- This panel closes the upper side of a robot's base between two corner covers and hides the wiring behind it.
- Datum: the panel's outer face and its middle; heights from the floor.
- Below: a tray, top at 228 mm, with 4.5 mm holes 212 mm either side of the middle and 16 behind the face. Screws can only come from under the tray.
- Above: a plate at 290 mm.
- The corner covers end 220 mm either side of the middle.
- Cable mounts are stuck to the tray from 25 mm behind the face.
- No load but knocks and leaning knees; wiped with disinfectant.
- It comes off for service, so its threads must last.
- 40 a year.

A flat face with a foot is one fold in sheet: 5052-H32, 2 mm thick, laser-cut, bent and powder-coated against disinfectant. The face is 61.5 mm high, which leaves 0.5 mm under the plate above. At 438 mm long it keeps a 1 mm seam to each corner cover.

The foot turns inward and is 24 mm deep, just short of the first cable mounts. It also stiffens the face's lower edge.

Since the screws come from below, the threads must be in the cover. Two millimetres of aluminium would hold barely three turns of M4, and they would strip after a few services. So the foot has two 5.4 mm holes for steel clinch nuts, over the tray's holes. The outer face stays free of screws and easy to wipe.

CAD program (build123d, mm):

```python
"""Side cover."""

from collections import defaultdict, namedtuple
from functools import cache
from types import SimpleNamespace as Sizes
from build123d import *

Z = Vector(0, 0, 1)
SIDES = (-1, 1)  # toward the panel's two ends, -x and +x
CUT = Mode.SUBTRACT
CLEARANCE = {2.5: 2.9, 3: 3.4, 4: 4.5, 5: 5.5, 6: 6.6, 8: 9.0}
CLINCH_HOLE = 5.4
COVER = Sizes(x=396, y=286, corner=50, sheet=2, wall=3, seam=1, skirt=39, ledge=129, skirt_front=-170,
              lower_reach=184, upper_reach=176, top=289.5, flange=24, tab=8, cheek=80)
WAIST = Sizes(inset=52, chamfer=151, reach=161, top=225, tray=3, diffuser=3, setback=3, slot=5, screws=((-140, -75), (-75, -140)), band_screws=200)
HATCH = Sizes(knobs=100, lug=(20, 34, 5), spine=12, arm=8, screws=25)
DEPTH_CAMERA = Sizes(y=50, z=262, inset=11, tilt=27, width=90, height=25, depth=25, holes=22.5, window=(80, 38), pane=(192, 46, 2), back=5, screws=(12, 40))
TRAY_TOP = WAIST.top + WAIST.tray
Bore = namedtuple("Bore", "at along d depth m thread sink ream pitch", defaults=(0, 0, 0, False, 0))


def clear(at, along, m, depth):
    """A clearance hole for a screw."""
    return Bore(Vector(at), along, CLEARANCE[m], depth)


def frame(origin, z_dir, x_dir=None):
    return Plane(origin=origin, x_dir=x_dir, z_dir=z_dir).location


def outline(points, plane=Plane.XY):
    """A closed sketch. A third number rounds that corner, or chamfers it if negative."""
    plain, rounds = [], defaultdict(list)
    for k, (u, v, *size) in enumerate(points):
        here = Vector(u, v)
        if size and size[0] < 0:
            plain += [here - (Vector(*points[n % len(points)][:2]) - here).normalized() * size[0] for n in (k - 1, k + 1)]
        else:
            plain.append(here)
            if size and size[0]:
                rounds[size[0]].append(here)
    if sum(a.cross(b).Z for a, b in zip(plain, plain[1:] + plain[:1])) < 0:
        plain.reverse()
    with BuildSketch(plane) as sketch:
        Polygon(*[(p.X, p.Y) for p in plain], align=None)
        for radius, spots in rounds.items():
            fillet([v for v in sketch.vertices() if any((Vector(v) - p).length < 1e-5 for p in spots)], radius)
    return sketch.sketch


def rounded(x0, x1, y0, y1, r=0):
    return [(x0, y0, r), (x1, y0, r), (x1, y1, r), (x0, y1, r)]


def slab(points, z0, z1, mode=Mode.ADD, plane=Plane.XY):
    """Extrudes an outline between two heights over a plane."""
    extrude(outline(points, plane.offset(z0)), z1 - z0, dir=plane.z_dir, mode=mode)


def pad(length, width, z0, z1, r=0, mode=Mode.ADD, at=(0, 0), plane=Plane.XY):
    slab(rounded(at[0] - length / 2, at[0] + length / 2, at[1] - width / 2, at[1] + width / 2, r), z0, z1, mode, plane)


@cache
def bore_shape(d, depth, m, thread, sink):
    r, over = (m or d) / 2, 0.3
    points = [(0, -over), (sink / 2 + over, -over), (r, sink / 2 - r)] if sink else [(0, -over), (r, -over)]
    if m and depth > thread:
        points += [(r, thread), (d / 2, thread), (d / 2, depth), (0, depth + 0.3 * d)]
    else:
        points += [(r, depth + over), (0, depth + over)]
    return Solid.revolve(outline(points, Plane.XZ).face(), 360, Axis.Z)


def drill(holes):
    add([bore_shape(*h[2:7]).moved(frame(h.at, h.along)) for h in holes], mode=CUT)


def folded(path, thick, radius):
    """The section of a bent sheet whose outer face follows a path that turns left."""
    spots = [Vector(*p) for p in path]
    normals = [Z.cross((b - a).normalized()) for a, b in zip(spots, spots[1:])]
    inner = [p + (a + b) * (thick / (1 + a.dot(b))) for p, a, b in zip(spots, normals[:1] + normals, normals + normals[-1:])]
    bent = [0 < k < len(path) - 1 for k in range(len(path))]
    return [(p.X, p.Y, (radius + thick) * b) for p, b in zip(spots, bent)] + [(p.X, p.Y, radius * b) for p, b in zip(inner, bent)][::-1]


def skirt_screws(half):
    return [(s * (half - COVER.lower_reach - 30), 30) for s in SIDES]


def cover_screws(half):
    return [(s * (half - COVER.upper_reach - 8), 16) for s in SIDES]


COVER_PATH = [(0, COVER.top), (0, TRAY_TOP), (COVER.flange, TRAY_TOP)]
HATCH_SKIRT_SCREWS, HATCH_COVER_SCREWS = [[(s * HATCH.screws, spots(COVER.y)[0][1]) for s in SIDES] for spots in (skirt_screws, cover_screws)]
half = COVER.x
cameras = False
hatch = False

reach, t = half - COVER.upper_reach - COVER.seam, COVER.sheet
with BuildPart() as part:
    slab(folded(COVER_PATH, t, t), -reach, reach, plane=Plane.YZ)
    for s in SIDES if cameras else ():
        pad(*DEPTH_CAMERA.window, -5, 5, 3, CUT, (s * DEPTH_CAMERA.y, DEPTH_CAMERA.z), Plane.XZ)
    drill([clear((*p, TRAY_TOP), Z, 4, t) for p in HATCH_COVER_SCREWS] if hatch else [Bore(Vector(*p, TRAY_TOP), Z, CLINCH_HOLE, t) for p in cover_screws(half)])

result = part.part
```
